Lower half of a small quadcopter's waisted body, which also catches the four folded wings. Datum: centre of the waist, z toward the base.

- Base: 56 mm square rim at z = 28.9. Its screw seats lie at z = 29.4, at (±20.3, ±20.3), in recesses 3.3 mm across and 0.8 mm deep; 1.4 x 5 mm screws come through 1 mm of wall.
- Waist: light ring 21 mm square to z = 0.8, its 18.4 mm sleeve to z = 2.2. A light board lies against z = 1.2; 1.4 x 8 mm screws at (5.2, -5.2) and (-5.2, 5.2) have their heads at z = 3.6.
- Wing catch, each side: a 2 x 1 mm magnet, outer face 28.2 mm from the axis at z = 24.6, pulled outward with 1.2 N and struck at each closing.
- Inside: a battery housing centred at y = -1.2, 40.1 x 35.7 mm at z = 25.3, narrowing to 36.4 x 35.6 mm at z = 23.5. On it stands a 26 x 18 mm video board, centred at y = 1, its waist side at z = 17.7 and its plug reaching z = 12.5. Five wires pass the waist, threaded in with the housings on their ends, up to 6.4 x 3.2 mm.
- Outside: folded propeller hubs end 11.3 mm from the axis.
- Yearly need: 100,000.

At z = 24.6 the shell has already curved inward, so the catch magnets need something to stand on. Each face gets a fin 3.2 mm wide that brings its front to 27.8 mm. The magnet is glued in a 2.06 mm pocket whose floor is at 27.2 mm, so it stands 0.4 mm proud and the wing's magnet meets it before any plastic.

The pockets face sideways and need four slides; everything else draws along z over the waist. The fins widen toward the rim for draft and are hollow behind the magnets to avoid thick sections.

The ABS wall is 0.9 mm, one arc per face from 21 to 56 mm. That clears the folded hubs outside, and the battery housing and video board inside: at z = 17.7 the wall's inner face is 14.9 mm from the axis, the board's edge 13 mm. Vent slots lie in the line of draw. Four 3.1 mm bosses enter the base's recesses and take its screws. At the waist, a deck with a 19 x 6 mm slot passes the wires and seats the long screws' heads, and two posts bear on the light board.

The model, in CadQuery:

```python
"""Lower flare."""

import math
import cadquery as cq

WALL = 1.0
DRAFT, PIN_DRAFT = 1.0, 0.6
SIDES = (0, 90, 180, 270)
PANEL = 56
PANEL_DEPTH = 6.5
LAND = 0.8
CORNER = 2.5
SCREW_SHORT = 5
PILOT = 1.12
CLEARANCE = 1.6
BOSS = 3.3
TIP_ROOM, LEAD_IN, PLAY = 0.6, 0.3, 0.1
HINGE_Y = 29.7
HINGE_DROP = 5
MAGNET_Z = 12
CATCH_H = 1
MAGNET_HOLE = 2.06
SHUT_Y = HINGE_Y - (PANEL_DEPTH - HINGE_DROP)
WAIST, WAIST_Z, FLARE_H, FLARE_WALL = 21, 36.6, 28.1, 0.9
FLARE_R = (FLARE_H ** 2 + ((PANEL - WAIST) / 2) ** 2) / (PANEL - WAIST)
RIM = FLARE_H + LAND
FLUTES, FLUTE_FAN, FLUTE_R = 10, 0.15, 0.6
FLUTE_DEPTHS = ((0, 0.23), (10, 0.23), (20, -0.03))
VENT, VENT_FANS, VENT_FROM, VENT_TO = 1.1, (0.33, 0.54), 18.2, 21.1
POST, POST_FACE = 3.2, 27.8
BAND_H = 1.6
SLEEVE = 18.4
DECK = 2.4
DECK_TOP = 3.6
WAIST_SCREW = 5.2
WIRE_WAY = (19, 6)
FOOT_AT = 20.3
BASE_BOSS_END = 7.2
PCB = 0.8
LIGHT_TOP = 36.2


def corners(at):
    return [(x * at, y * at) for x in (-1, 1) for y in (-1, 1)]


def section(z, width, depth, radius=0):
    """A rectangle at a height, with rounded corners if it has a radius."""
    sketch = cq.Sketch().rect(width, depth)
    if radius:
        sketch = sketch.vertices().fillet(radius)
    return sketch.moved(cq.Location(cq.Vector(0, 0, z)))


def turned(profile, places):
    """A profile of (radius, height) points, revolved about z and set at each place."""
    body = cq.Workplane("XZ").polyline(profile).close().revolve(360, (0, 0), (0, 1))
    return body.newObject([body.val().translate(cq.Vector(*place)) for place in places])


def posts(places, d, start, end, taper=DRAFT):
    """Round bosses, d across at the start height. A negative taper widens them from there."""
    end_radius = d / 2 - abs(end - start) * math.tan(math.radians(taper))
    return turned([(0, start), (d / 2, start), (end_radius, end), (0, end)], places)


def pilots(places, mouth, end, d=PILOT, lead=LEAD_IN):
    """Holes along z with a lead-in at their mouth. Those that screws form their thread in have draft; clearance holes and magnet pockets have none."""
    way = math.copysign(1, end - mouth)
    narrowing = abs(end - mouth) * math.tan(math.radians(PIN_DRAFT)) * (d == PILOT)
    return turned([(0, mouth), (d / 2 + lead, mouth), (d / 2, mouth + way * lead), (d / 2 - narrowing, end), (0, end)], places)


def block(size, at, start, end, taper=DRAFT, radius=0):
    """A drafted block or pocket, of that size at its root."""
    width, depth = size
    inset = abs(end - start) * math.tan(math.radians(taper))
    root = section(start, width, depth, radius)
    tip = section(end, width - 2 * inset, depth - 2 * inset, radius - inset if radius else 0)
    return cq.Workplane("XY").placeSketch(root, tip).loft(ruled=True).translate((*at, 0))


def all_round(shape):
    return shape.newObject([copy for turn in SIDES for copy in shape.rotate((0, 0, 0), (0, 0, 1), turn).vals()])


def half_width(z, wall=0):
    """Half the hourglass's width at a distance z from the waist, outside or a wall further in."""
    return WAIST / 2 + FLARE_R - math.sqrt((FLARE_R + wall) ** 2 - z ** 2)


def hourglass(wall, start, end):
    """One half of the hourglass as a solid, widening toward +z."""
    first, last = (math.asin(z / (FLARE_R + wall)) for z in (start, end))
    heights = [(FLARE_R + wall) * math.sin(first + (last - first) * k / 8) for k in range(9)]
    sections = [section(z, 2 * half_width(z, wall), 2 * half_width(z, wall), CORNER - wall) for z in heights]
    return cq.Workplane("XY").placeSketch(*sections).loft()


def flute(fan):
    """A groove on the front face that fans out with it and fades before the vents."""
    centres = [cq.Vector(fan * half_width(z), -half_width(z), z)
               + cq.Vector(0, half_width(z) - WAIST / 2 - FLARE_R, -z) * ((FLUTE_R - depth) / FLARE_R)
               for z, depth in FLUTE_DEPTHS]
    path = cq.Edge.makeThreePointArc(*centres)
    along = path.tangentAt(0)
    start = cq.Plane(origin=centres[0], xDir=along.cross(cq.Vector(1, 0, 0)), normal=along)
    return cq.Workplane(start).circle(FLUTE_R).sweep(path)


def vent(fan):
    """A slot through the front face, in line with the flutes' fan."""
    middle, length = (VENT_FROM + VENT_TO) / 2, (VENT_TO - VENT_FROM) * math.hypot(1, fan)
    return (
        cq.Workplane("XY")
        .center(fan * middle, -middle)
        .slot2D(length, VENT, 90 + math.degrees(math.atan(fan)))
        .extrude(RIM)
    )


def flare():
    """The bare shell, with flutes, vents and the deck at the waist. Origin: the middle of the waist."""
    vents = [vent(side * fan).val() for side in (-1, 1) for fan in VENT_FANS]
    flutes = [flute(FLUTE_FAN * (k - (FLUTES - 1) / 2)).val() for k in range(FLUTES)]
    return (
        hourglass(0, BAND_H / 2, FLARE_H)
        .union(block((PANEL, PANEL), (0, 0), FLARE_H, RIM, 0, CORNER))
        .cut(hourglass(FLARE_WALL, DECK_TOP, RIM + 0.2))
        .cut(block((SLEEVE + 2 * PLAY,) * 2, (0, 0), 0, DECK, radius=CORNER - FLARE_WALL))
        .cut(all_round(cq.Workplane("XY").newObject(vents)))
        .cut(all_round(cq.Workplane("XY").newObject(flutes)))
    )


def wire_way(turn):
    return cq.Workplane("XY").slot2D(*WIRE_WAY, turn).extrude(DECK_TOP + WALL)


def catch_post():
    """A fin on the front face, whose magnet stops and holds the folded wing."""
    z = WAIST_Z - MAGNET_Z
    lean = (RIM - z) * math.tan(math.radians(2 * DRAFT))
    return (
        cq.Workplane("XZ")
        .workplane(offset=POST_FACE)
        .moveTo(-POST / 2, z)
        .lineTo(-POST / 2 - lean, RIM)
        .lineTo(POST / 2 + lean, RIM)
        .lineTo(POST / 2, z)
        .threePointArc((0, z - POST / 2), (-POST / 2, z))
        .close()
        .extrude(VENT_FROM - POST_FACE)
        .intersect(block((PANEL, 2 * POST_FACE + 0.1), (0, 0), RIM, 0))
        .cut(hourglass(FLARE_WALL / 2, DECK, RIM + 0.1))
    )


def magnet_pocket():
    pocket = pilots([(0, 0)], POST_FACE + PLAY, SHUT_Y - CATCH_H, MAGNET_HOLE, LEAD_IN / 2)
    return pocket.rotate((0, 0, 0), (1, 0, 0), 90).translate((0, 0, WAIST_Z - MAGNET_Z))


def post_coring():
    """The hollows behind the magnets."""
    size = (POST - 2 * WALL + PLAY, POST)
    return all_round(block(size, (0, CATCH_H + WALL + 2 * PLAY + POST / 2 - SHUT_Y), RIM, WAIST_Z - MAGNET_Z))


def make_lower_flare():
    """Lower half of the hourglass, lying on its head: four catch posts, bosses for the base, screw seats at the waist."""
    boss_end, board = WAIST_Z - BASE_BOSS_END, WAIST_Z - LIGHT_TOP + PCB
    waist = [(WAIST_SCREW, -WAIST_SCREW), (-WAIST_SCREW, WAIST_SCREW)]
    part = (
        flare()
        .cut(wire_way(45))
        .union(posts(waist, CLEARANCE + 2 * WALL, DECK, board))
        .cut(pilots(waist, board, DECK_TOP, CLEARANCE, LEAD_IN / 2))
        .union(all_round(catch_post()))
        .cut(all_round(magnet_pocket()))
        .cut(post_coring())
    )
    # bosses for the base screws
    bosses = hourglass(FLARE_WALL / 2, DECK, boss_end + 0.2).intersect(
        posts(corners(FOOT_AT), BOSS - 2 * PLAY, boss_end, FLARE_H / 2, -DRAFT)
    )
    return part.union(bosses).cut(pilots(corners(FOOT_AT), boss_end, boss_end + WALL - SCREW_SHORT - TIP_ROOM))


result = make_lower_flare()
```
